This upright carries the vertical drive of a hot wire cutter and travels along the machine on a 15 mm plate. Heights count from the plate's top. Two M8 bolts, 30 mm apart along the travel, rise 20 mm from the plate; two 8 mm dowels, 58 mm apart on the same line, rise 9 mm. The drive occupies one side face from 2 to 2,047 mm, in two lines 30 mm apart, and is held by nuts for 8 mm slots; cables and a junction box need such slots on the other faces. The wire pulls with up to 18 N, square to the travel, at up to 1,650 mm. Sideways lean is harmless, lean along the travel spoils the cut. The yearly need is 240.

Lean matters only along the travel, so I use 30 x 60 slotted profile in 6063-T6 and set the 60 mm side that way. Its two slots on the wide face are 30 mm apart, as the drive needs, and the remaining slots take cables and junction box.

The bar is 2,047 mm long. The wire's moment at the foot is 18 N x 1.65 m = 30 N m. It acts across the 30 mm side, so the bolts on the centre line have a lever of only 15 mm and share 2 kN, about 1 kN each. Both 6.8 mm cores are tapped M8, 22 mm deep, which takes the 20 mm of bolt.

A saw cut that is slightly off would tilt a 2 m tower visibly, so the foot is milled square. The dowels stand in the 8.2 mm slots of the two narrow faces and need no holes. The top's edges are broken.

The part in CadQuery (millimetres):

```python
"""Tower. Its foot is milled square. It lies along x, centred on the origin: the foot, on the plate's top, is at x = -1023.5, and the 60 mm side runs along y."""

import cadquery as cq

CELL, SLOT, LIP, SLOT_ROOM, SLOT_DEPTH, SLOT_FLOOR = 30, 8.2, 2.1, 16.5, 9, 9.4
CORE, PROFILE_WALL, PROFILE_R = 6.8, 1.5, 1.5  # core hole for M8
CORE_THREAD = 22  # depth of M8 in the cores of upright bars
LEG = 80
FRAME_TOP = LEG + CELL
DECK_H = 53  # underside of a carriage plate
BEAM_TOP = FRAME_TOP + CELL
X_PLATE_T = 15
TOWER_TOP = 2255
TOWER_Z = BEAM_TOP + DECK_H + X_PLATE_T
TOWER_L = TOWER_TOP - TOWER_Z


def profile_section():
    """30 x 60 with a hollow middle."""
    half, knee = CELL / 2, CELL / 2 - SLOT_DEPTH + (SLOT_ROOM - SLOT_FLOOR) / 2
    flank = [(SLOT / 2, half), (SLOT / 2, half - LIP), (SLOT_ROOM / 2, half - LIP), (SLOT_ROOM / 2, knee), (SLOT_FLOOR / 2, half - SLOT_DEPTH)]
    slot = [(-x, y) for x, y in flank] + flank[::-1]
    slot.append(slot[0])
    void = half - SLOT_ROOM / 2 - 2 * PROFILE_WALL
    neck = half - SLOT_ROOM / 2 - PROFILE_WALL
    side = [(neck, PROFILE_WALL - half), (neck, neck - SLOT_DEPTH - SLOT_FLOOR / 2), (SLOT_DEPTH, -SLOT_FLOOR / 2)]
    side += [(x, -y) for x, y in side[::-1]]
    hollow = side + [(-x, -y) for x, y in side] + side[:1]
    return (
        cq.Sketch()
        .rect(2 * CELL, CELL)
        .vertices()
        .fillet(PROFILE_R)
        .reset()
        .push([(-half, 0), (half, 0)])
        .polygon(slot, mode="s")
        .polygon(slot, angle=180, mode="s")
        .circle(CORE / 2, mode="s")
        .reset()
        .push([(-half, 0)])
        .polygon(slot, angle=90, mode="s")
        .reset()
        .push([(half, 0)])
        .polygon(slot, angle=-90, mode="s")
        .reset()
        .rarray(2 * CELL - 2 * PROFILE_WALL - void, CELL - 2 * PROFILE_WALL - void, 2, 2)
        .rect(void, void, mode="s")
        .reset()
        .polygon(hollow, mode="s")
        .reset()
    )


result = (
    cq.Workplane("YZ", origin=(-TOWER_L / 2, 0, 0))
    .placeSketch(profile_section())
    .extrude(TOWER_L)
)

threads = (
    cq.Workplane("YZ", origin=(-TOWER_L / 2, 0, 0))
    .pushPoints([(-CELL / 2, 0), (CELL / 2, 0)])
    .circle(8 / 2)
    .extrude(CORE_THREAD)
)

result = result.cut(threads)
```
